This part closes the underside of a bench stirrer, carries its feet and takes the protective earth of its mains supply. It fits a rebate in the plastic housing, 3 mm deep and 147.4 × 198.4 mm, with corners of 23.7 mm radius in front and 3.7 mm behind. From the rebate's centre, seen from above with y rearward, M4 screws enter the housing at (±64, −68.5) and (±55, 51.5), an M4 earth stud stands at (20, 75.5), and 16 mm feet go at (±52, −79.5) and (±58, 81.5). A 35 N vessel rests on the stirrer, and a tall probe rod may be knocked; the rest of the unit weighs 0.8 kg and the total may not pass 2 kg, so weight down here is welcome. 8,000 a year; floors get wet.

Weight is useful here for once, and the earth needs metal. A flat steel plate that fills the 3 mm rebate gives both: 146.8 × 197.8 × 3 mm comes to about 0.68 kg, nearly half of the whole unit and all of it at the bottom. In ABS the same plate would weigh 0.09 kg. The total stays near 1.5 kg.

Galvanised faces resist wet benches without painting, though the bare cut edges can rust in time. The earth stud clinches straight into a 4 mm hole.

The outline follows the rebate with 0.3 mm of play all round. The four screw holes are 4.5 mm, so they take up small errors between plate and moulding. With no bends or forms, a compound die pierces and blanks it in one stroke. The feet are stuck on, so they need no holes that could let water in.

The part in build123d (millimetres):

```python
"""Base. The origin is on the underside, 29.5 mm behind the rebate's centre; y points rearward and z up."""

from build123d import *

WIDTH, FRONT, REAR = 150, -130, 71
FRONT_R = 25
REAR_R = 5
POSTS = [(side * x, y) for x, y in ((64, -98), (55, 22)) for side in (-1, 1)]
BASE_T, BASE_PLAY, BASE_HOLE, LIP = 3, 0.3, 4.5, 1.3  # the base's weight steadies vessel and rod
STUD_D = 4
STUD_AT = (20, 46)


def plan(inset):
    """The housing's outline at its rim."""
    with BuildSketch() as outline:
        with Locations((0, (FRONT + REAR) / 2)):
            Rectangle(WIDTH - 2 * inset, REAR - FRONT - 2 * inset)
        fillet(outline.vertices().group_by(Axis.Y)[0], FRONT_R - inset)
        fillet(outline.vertices().group_by(Axis.Y)[-1], REAR_R - inset)
    return outline.sketch


with BuildPart() as base:
    with BuildSketch():
        add(plan(LIP + BASE_PLAY))
        with Locations(*POSTS):
            Circle(BASE_HOLE / 2, mode=Mode.SUBTRACT)
        with Locations(STUD_AT):
            Circle(STUD_D / 2, mode=Mode.SUBTRACT)
    extrude(amount=BASE_T)

result = base.part
```
